- First wheel in the gearbox of a conveyor drum motor, driven by the pinion on the rotor; reduction about 3.6.
- Datum: the wheel's mid-plane, z = 0, and its own axis.
- Pinion: 16 teeth, module 0.8, 20°, helix 25° right hand, shift +0.4, z = -8 to 8. Axis 32.66 mm away.
- Its shaft: 15.02 mm seat, shoulder at z = -10, circlip at z = 10, key 5 x 5 x 16.
- A parallel shaft passes 34.94 mm away. It is 20 mm thick up to z = -7 and 16.5 mm beyond.
- Load: 2.85 Nm at the pinion at 2,815 rpm, so 10.3 Nm here, in both directions, continuous, in oil.
- Quantity: 3,000 a year.

At 32.66 mm centres and module 0.8, 58 teeth give 3.625 : 1. The helix is left-hand, and a shift of -0.4 balances the pinion's +0.4, so the centre distance stays standard.

The rim is the tight spot. At 52.2 mm over the tips it passes the 16.5 mm neighbour with 0.6 mm to spare but would hit its 20 mm part. The teeth are therefore only 12 mm wide and start at z = -6, 1 mm past that step. The hub keeps the full 20 mm between shoulder and circlip, which hold the 190 N of helical thrust either way.

Force at the teeth is 2.85 Nm / 7.06 mm = 404 N. In the 15 mm bore the key carries 10.3 Nm / 7.5 mm = 1,370 N.

The wheel is turned and hobbed from 20MnCr5, then case-hardened, with bore and flanks finished afterwards.

The model, in build123d:

```python
"""Input wheel."""

from math import acos, atan, cos, degrees, pi, radians, sin, tan
from typing import NamedTuple
from build123d import *

OUTWARD = (Align.MIN, Align.CENTER)
EDGE = 0.3  # broken edges
PRESSURE_ANGLE = 20
BACKLASH = 0.06


class Gear(NamedTuple):
    module: float
    teeth: int
    helix: float = 0  # positive for a right hand
    shift: float = 0

    @property
    def pitch_d(self):
        return self.module * self.teeth / cos(radians(self.helix))

    @property
    def tip_d(self):
        return self.pitch_d + 2 * self.module * (1 + self.shift)

    @property
    def root_d(self):
        return self.tip_d - 4.5 * self.module

    @property
    def lead(self):
        return pi * self.pitch_d / tan(radians(self.helix))


class Ring(NamedTuple):
    bore: float
    d: float
    width: float


class Key(NamedTuple):
    width: float
    height: float
    length: float
    in_shaft: float
    in_hub: float


def polar(radius, angle):
    return radius * cos(radians(angle)), radius * sin(radians(angle))


WHEEL_KEY = Key(5, 5, 16, 3, 2.3)
INPUT_WHEEL = Gear(0.8, 58, -25, -0.4)
WHEEL_W = 20
INPUT_FACE = 12
INPUT_HUB = Ring(15, 25, WHEEL_W)


def toothed(gear, root_d, tip_d, thinning):
    """The outline of involute teeth, one of them on +x."""
    pressure = atan(tan(radians(PRESSURE_ANGLE)) / cos(radians(gear.helix)))
    base_r = gear.pitch_d / 2 * cos(pressure)
    at_base = (pi / 2 + 2 * gear.shift * tan(radians(PRESSURE_ANGLE))) / gear.teeth - thinning / gear.pitch_d + tan(pressure) - pressure
    first_r = max(base_r, root_d / 2)
    radii = [first_r + (tip_d / 2 - first_r) * k / 4 for k in range(5)]
    flank = [(r, degrees(at_base - tan(acos(base_r / r)) + acos(base_r / r))) for r in radii]
    pitch, foot, top = 360 / gear.teeth, flank[0][1], flank[-1][1]
    with BuildSketch() as outline:
        with BuildLine():
            for middle in (k * pitch for k in range(gear.teeth)):
                for side in (-1, 1):
                    Spline([polar(r, middle + side * half) for r, half in flank])
                    if first_r > root_d / 2:
                        Line(polar(root_d / 2, middle + side * foot), polar(first_r, middle + side * foot))
                CenterArc((0, 0), tip_d / 2, middle - top, 2 * top)
                CenterArc((0, 0), root_d / 2, middle + foot, pitch - 2 * foot)
        make_face()
    return outline.face()


def teeth(gear, middle, width):
    """A hobbed rim; a tooth stands on +x at the middle of its face."""
    outline, start = toothed(gear, gear.root_d, gear.tip_d, BACKLASH), Pos(0, 0, middle - width / 2)
    if not gear.helix:
        return start * Solid.extrude(outline, (0, 0, width))
    twist = 360 * width / gear.lead
    return start * Rot(Z=-twist / 2) * Solid.extrude_linear_with_rotation(outline, (0, 0, 0), (0, 0, width), twist)


def keyed_bore(key, d, start, end, turn=0):
    with BuildPart() as bore:
        with BuildSketch(Plane.XY.offset(start)):
            Circle(d / 2)
            Rectangle(d / 2 + key.in_hub, key.width, turn, align=OUTWARD)
        extrude(amount=end - start)
    return bore.part


gear = INPUT_WHEEL
face = INPUT_FACE
hub = INPUT_HUB
key = WHEEL_KEY

with BuildPart() as part:
    Cylinder(hub.d / 2, hub.width)
    Hole(hub.bore / 2)
    chamfer(part.edges().filter_by(GeomType.CIRCLE), EDGE)
    add(teeth(gear, 0, face))
    add(keyed_bore(key, hub.bore, -hub.width, hub.width), mode=Mode.SUBTRACT)

result = part.part
```
